Each slot of a motor's stator needs insulation between its coil and the iron. Radii are from the motor's axis.

- Slot: 180 mm long, 3.0 mm wide at radius 37.8, widening evenly to 5.3 mm at 51.1, then a round bottom of 2.67 mm radius that reaches 54.
- Coil: 36 enamelled wires of 1.0 mm, wound in place; they need all the room they can get.
- Wedge: 2.3 mm wide, from radius 37.2 to 38.4, pushed in lengthwise after winding. No wire may slip past it to the iron.
- The winding is fed from a 560 V inverter link, and its wires bend sharply where they leave the iron.
- Slot temperature up to 120 °C; resin is poured in afterwards.
- 108,000 a year.

The liner competes with copper for the slot, so it should be thin and follow the wall. I take 0.25 mm PET film, which suits 120 °C, cut flat on a steel-rule die and folded hot over a mandrel into a U. With 0.03 mm of play to the iron it slides in from the end and costs the coil only 0.28 mm a side.

It is 186 mm long. The 3 mm that stands out at each end keeps the bending wires off the sharp edge of the stack and lengthens the surface path to the iron.

The legs stop at radius 37.8, so they overlap the wedge's flanks by 0.6 mm and leave no open strip of iron beside the wires. Between them remain 2.4 mm, enough for the 2.3 mm wedge.

The part in CadQuery (millimetres):

```python
"""Slot liner."""

from math import cos, radians, sin, tan
import cadquery as cq

STACK_L = 180
SLOTS = 36
TOOTH_W = 3.6
SLOT_BOTTOM = 54
LINER_T, LINER_PLAY, LINER_FROM, CUFF = 0.25, 0.03, 37.8, 3
SLOT_ANGLE = 360 / SLOTS
SLOT_CENTRE = (SLOT_BOTTOM + TOOTH_W / 2) / (1 + sin(radians(SLOT_ANGLE / 2)))
SLOT_R = SLOT_BOTTOM - SLOT_CENTRE


def polar(radius, angle):
    return radius * cos(radians(angle)), radius * sin(radians(angle))


def lean(height, angle):
    """What a face gives way over that height at that draft."""
    return height * tan(radians(angle))


def slot_side(radius, inset=0):
    """Half the slot's width at that radius: the teeth are parallel."""
    return lean(radius, SLOT_ANGLE / 2) - (TOOTH_W / 2 + inset) / cos(radians(SLOT_ANGLE / 2))


def slot_section(mouth, inset):
    """The slot from that radius out to its round bottom."""
    across, aside = polar(SLOT_R - inset, 90 + SLOT_ANGLE / 2)
    side = slot_side(mouth, inset)
    return (
        cq.Workplane("XY")
        .moveTo(SLOT_CENTRE + across, -aside)
        .lineTo(mouth, -side)
        .lineTo(mouth, side)
        .lineTo(SLOT_CENTRE + across, aside)
        .threePointArc((SLOT_BOTTOM - inset, 0), (SLOT_CENTRE + across, -aside))
        .close()
    )


liner = (
    slot_section(LINER_FROM, LINER_PLAY)
    .extrude(STACK_L + 2 * CUFF)
    .cut(slot_section(LINER_FROM - 1, LINER_PLAY + LINER_T).extrude(STACK_L + 2 * CUFF))
)

result = liner
```
